- Arm that carries one suction cup on a glass lifting frame.
- Datum: the frame's centre line. The arm stands square on a 50 mm square rail whose outer face is 180 mm from it.
- The cup's axis is 325 mm from the datum, pointing forward. Its threaded boss has a 25 mm spigot, 24 mm long, and a 34 mm collar that rests on the arm's front.
- The cup's lip is 100 mm ahead of the rail's middle plane.
- Worst load: one vacuum circuit lost, 200 kg on this cup, in any direction as the frame turns.
- Used in the rain; weight here costs payload.
- A plate 48 mm square and 4 mm thick is welded over the arm's free end and keeps the water out.
- 480 a year.

The load turns with the frame, bending the arm either way and twisting it, so a closed section suits best. I use the rail's own size, square tube of 50 x 50 x 3 in S355: the faces line up for welding and the shop keeps one stock.

200 kg is 1.96 kN. At 145 mm from the rail it bends the arm with 285 N m, about 37 MPa in this tube.

The piece is sawn square to 195 mm, from the rail's face to 375 mm from the datum. That is 50 mm past the cup's axis, which leaves the boss on sound tube. A tube that ran 126 mm past the axis would have 76 mm more that carries nothing and costs 0.32 kg of payload on each arm. One 25 mm hole, drilled in a jig through the front wall only, takes the spigot. The rear wall stays whole.

The model, in CadQuery:

```python
"""Cup stub."""

import cadquery as cq

TUBE = (50, 50, 3)
RAIL_Z = 155
STUB_NOSE = 50  # of tube past the cup's axis
CUP_Z = 325
CUP_BOSS = (34, 8, 25, 24)


def box_section(w, h, wall, z0, z1):
    outer = cq.Workplane("XY", origin=(0, 0, z0)).rect(w, h).extrude(z1 - z0).edges("|Z").fillet(2 * wall)
    inner = (
        cq.Workplane("XY", origin=(0, 0, z0))
        .rect(w - 2 * wall, h - 2 * wall)
        .extrude(z1 - z0)
        .edges("|Z")
        .fillet(wall)
    )
    return outer.cut(inner)


z0 = RAIL_Z + TUBE[0] / 2
z1 = CUP_Z + STUB_NOSE

tube = box_section(*TUBE, z0, z1)
bore = cq.Workplane("XZ", origin=(0, TUBE[1] / 2, CUP_Z)).circle(CUP_BOSS[2] / 2).extrude(TUBE[2])

result = tube.cut(bore)
```
